- Seals a servo's flat lead where it leaves the metal case, and saves the wires from bending sharply at the edge.
- Datum: the case's outer end face, on the lead's centre line.
- Opening: 5.8 mm wide and 3.0 high, centred on the lead, through a wall 1.4 thick. It is a notch; the lid closes its lower side, so the part can be laid in sideways.
- Lead: three round wires, 1.6 mm each, side by side and touching.
- Room: 3.4 mm inside the wall before the circuit board, 6.7 mm outside.
- A tug on the lead must not pull it out.
- Mud, water, grease and 45 °C air.
- 20,000 a year.

Because the opening is a notch with a lid, the grommet can have a full flange on both sides of the wall and need not be forced through a hole. The flanges are 6.8 wide and overlap the notch by 0.5 on each side, so it cannot be tugged out whole. The outer one is 1.4 thick, the inner 1.0.

Nitrile rubber stands grease and water. The neck is 6.0 × 3.2 in an opening of 5.8 × 3.0, so closing the lid squeezes it by 0.1 all round. Three bores of 1.4 grip the 1.6 wires, joined by a 0.6 slot so that one core blade can form them.

Outside, a nose tapers to 5.5 from the wall and spreads the bend in the lead. It is compression moulded and parted at mid height, which leaves a fine seam along the nose's sides.

CAD program (CadQuery, mm):

```python
"""Grommet. Along x, with the case's end face at x = 0."""

import cadquery as cq

CASE_L = 40.8
BAY_END_X = 19.0
WIRE_D = 1.6
FLANGE_W, FLANGE_H, FLANGE_T, FLANGE_R, FLANGE_EDGE_R = 6.8, 4.2, 1.4, 0.5, 0.3
NECK_W, NECK_H, NECK_SQUEEZE = 5.8, 3.0, 0.1
WIRE_BORE, WIRE_WEB = 1.4, 0.6  # the grommet grips each core of the flat lead; with the neck, it is squeezed by 22 to 29%
INNER_FLANGE_T = 1.0
NOSE_L, NOSE_ROOT, NOSE_TIP, NOSE_R = 5.5, (6.0, 3.3), (5.8, 3.0), 0.6
FLANGE_CROWN, NOSE_CROWN = 0.2, 0.3  # both are arched above and below
MOULD_SEAM_W, MOULD_SEAM_H = 0.2, 0.08  # along both sides of the nose


def lead_bore(length):
    web = cq.Workplane("YZ").rect(2 * WIRE_D, WIRE_WEB).extrude(length, both=True)
    cores = (
        cq.Workplane("YZ")
        .rarray(WIRE_D, 1, 3, 1)
        .circle(WIRE_BORE / 2)
        .extrude(length, both=True)
    )
    return web.union(cores)


def crowned_outline(width, height, crown, corner_r):
    """A section of the grommet: its top and bottom rise by the crown."""
    x, y = width / 2, height / 2 - crown / 2
    return (
        cq.Sketch()
        .arc((-x, y), (0, y + crown), (x, y))
        .segment((x, y), (x, -y))
        .arc((x, -y), (0, -y - crown), (-x, -y))
        .segment((-x, -y), (-x, y))
        .assemble()
        .vertices()
        .fillet(corner_r)
        .reset()
    )


wall = CASE_L / 2 - BAY_END_X
flange_outline = crowned_outline(FLANGE_W, FLANGE_H, FLANGE_CROWN, FLANGE_R)

flange = (
    cq.Workplane("YZ")
    .placeSketch(flange_outline)
    .extrude(FLANGE_T)
    .faces(">X")
    .edges()
    .fillet(FLANGE_EDGE_R)
)
inner_flange = (
    cq.Workplane("YZ", origin=(-wall - INNER_FLANGE_T, 0, 0))
    .placeSketch(flange_outline)
    .extrude(INNER_FLANGE_T)
)
neck = (
    cq.Workplane("YZ")
    .rect(NECK_W + 2 * NECK_SQUEEZE, NECK_H + 2 * NECK_SQUEEZE)
    .extrude(-wall)
)
nose = (
    cq.Workplane("YZ", origin=(FLANGE_T, 0, 0))
    .placeSketch(
        crowned_outline(*NOSE_ROOT, NOSE_CROWN, NOSE_R),
        crowned_outline(*NOSE_TIP, NOSE_CROWN, NOSE_R).moved(
            cq.Location((0, 0, NOSE_L - FLANGE_T))
        ),
    )
    .loft()
)
mould_seam = (
    cq.Workplane("YZ", origin=(FLANGE_T, 0, 0))
    .rect(NOSE_ROOT[0] + 2 * MOULD_SEAM_H, MOULD_SEAM_W)
    .workplane(offset=NOSE_L - FLANGE_T)
    .rect(NOSE_TIP[0] + 2 * MOULD_SEAM_H, MOULD_SEAM_W)
    .loft(ruled=True)
)

result = (
    flange.union(neck)
    .union(inner_flange)
    .union(nose)
    .union(mould_seam)
    .cut(lead_bore(NOSE_L))
)
```
